- Carries a right-angle gear pair on the nose of a toy robot's motor.
- Datum: the motor's output axis (level), and the mounting plane at the nose.
- Mounting: two snap pins, 10 mm above and below the axis, for 6 mm holes. Their collars, 7 mm in diameter, stand 0.9 mm out of the plane. Their 6.7 mm lips spread from 9 mm ahead of the plane and need free room.
- Output axle: 5.8 mm over its corners, on the axis. The pinion's back is 12.6 mm ahead and needs backing.
- Driven axle: upright, 5.8 mm over its corners, 27.5 mm ahead. Its gear is 26.8 mm in diameter and reaches 10.9 mm above the axis. A bush on this axle rests on the bracket 15 mm above the axis.
- Loads at a stall: 30 N sideways and 12 N upward at the driven axle's upper bearing.
- Indoors; 50,000 a year.

Both axles must keep their distance, so one ABS moulding holds them: a body with three holes along the output axle and one across it, and two arms with eyes round the upright axle.

The upper arm has only the space from 10.9 to 15 mm above the axis. It is 3.9 mm thick at its root, and gussets stiffen it at the body. A 9 mm boss reaches to 0.2 mm behind the pinion. It takes the pinion's thrust and lengthens its bearing by 3.4 mm.

The pins' lips come out where the arms begin, so a short slot passes through each arm. It leaves two strips 1.2 mm wide and about 6.8 mm deep, the weakest section, 16.5 mm from the upright axle. There 12 N upward gives 12 × 16.5/18.5 = 11 MPa, and 30 N sideways gives 30 × 16.5/62 = 8 MPa. The slot parts the strips over 2.1 mm, so half the sideways load also bends each strip by itself: 15 × 1.05/1.63 = 10 MPa. Together that is 29 MPa, about 70% of what ABS bears.

The bracket is moulded on its side, with slides for the holes and the room between the arms.

CAD program (CadQuery, mm):

```python
"""Gear bracket. Two pin holes along Y with the output axle's hole between them, a pin hole along X, and two arms toward -Y whose eyes carry an axle along Z.
The origin lies on the output axis, 5 mm ahead of the mounting plane; -Y points ahead, and Z up."""

from math import radians, tan
import cadquery as cq

DRAFT = 0.6
GAP = 0.1  # each piece stays this far inside its cell of the grid
RUN = 0.2  # running clearance
PITCH = 10
BEAM = PITCH - 2 * GAP
BEAM_END_R = 4.2
HOLE = 6
HOLE_WAIST, HOLE_SLOPE = HOLE - 0.04, tan(radians(1))  # the drafted holes, at their narrowest
CBORE, CBORE_DEEP = 7.2, 0.9
BRACKET_REACH, BRACKET_ARM_T, BRACKET_TAPER, BRACKET_GUSSET = 22.5, 3.9, 0.3, 4
BRACKET_BOSS_D = 9  # backs the bevel pinion and lengthens its bearing
BRACKET_SLOT = 6
BEVEL_PINION = dict(back=14.9)  # back: from the apex


def turned(profile):
    """A profile of (radius, z), revolved about Z."""
    return cq.Workplane("XZ").polyline(profile).close().revolve(360, (0, 0, 0), (0, 1, 0))


def mirrored(half):
    """Completes a (radius, z) profile about z = 0."""
    return half + [(r, -z) for r, z in reversed(half) if z]


def face_hole():
    """A counterbored pin hole along Z, drafted from its middle."""
    land = BEAM / 2 - CBORE_DEEP
    return turned(mirrored([(0, PITCH / 2), (CBORE / 2, PITCH / 2), (CBORE / 2, land), (HOLE_WAIST / 2 + land * HOLE_SLOPE, land), (HOLE_WAIST / 2, 0)]))


def cross_hole():
    """A counterbored pin hole along Y."""
    land = BEAM / 2 - CBORE_DEEP
    return turned(mirrored([(0, PITCH / 2), (CBORE / 2, PITCH / 2), (CBORE / 2, land), (HOLE / 2, land)])).rotate((0, 0, 0), (1, 0, 0), 90)


def bracket_slot():
    """Through the lower arm and its gusset: room for a pin's lips."""
    top = PITCH + BEAM / 2
    y0, y1 = -BRACKET_SLOT, CBORE_DEEP + GAP - BEAM / 2
    return (
        cq.Workplane("XY", origin=(0, (y0 + y1) / 2, -top))
        .rect(CBORE + 2 * GAP, y1 - y0)
        .extrude(top - (PITCH - CBORE / 2 - GAP), taper=DRAFT)
    )


top, inner = PITCH + BEAM / 2, PITCH + BEAM / 2 - BRACKET_ARM_T
side = mirrored([(BEAM / 2, top), (-BRACKET_REACH - PITCH, top), (-BRACKET_REACH - PITCH, inner + BRACKET_TAPER), (-BEAM / 2 - BRACKET_GUSSET, inner),
                 (-BEAM / 2, inner - BRACKET_GUSSET)])
outline = (
    cq.Workplane("XY")
    .center(0, (PITCH - BRACKET_REACH) / 2)
    .slot2D(BRACKET_REACH + PITCH + BEAM, BEAM, 90)
    .extrude(top, both=True)
)
bracket = (
    cq.Workplane("YZ")
    .polyline(side).close()
    .extrude(BEAM / 2, both=True)
    .edges("|X and >Y").fillet(BEAM_END_R)
    .intersect(outline)
)

slot = bracket_slot()
bracket = bracket.cut(slot).cut(slot.mirror("XY"))
for i in (-1, 0, 1):
    bracket = bracket.cut(cross_hole().translate((0, 0, i * PITCH)))
bracket = bracket.cut(face_hole().rotate((0, 0, 0), (0, 1, 0), 90))

boss_start, boss_end = BEAM / 2 - CBORE_DEEP, BRACKET_REACH - BEVEL_PINION["back"] - RUN
boss = (
    cq.Workplane("XZ", origin=(0, -boss_start, 0))
    .circle(BRACKET_BOSS_D / 2)
    .extrude(boss_end - boss_start, taper=DRAFT)
)
output_hole = cq.Workplane("XZ").circle(HOLE / 2).extrude(PITCH, both=True)
axle_hole = cq.Workplane("XY", origin=(0, -BRACKET_REACH, 0)).circle(HOLE / 2).extrude(top, both=True)

result = bracket.union(boss).cut(output_hole).cut(axle_hole)
```
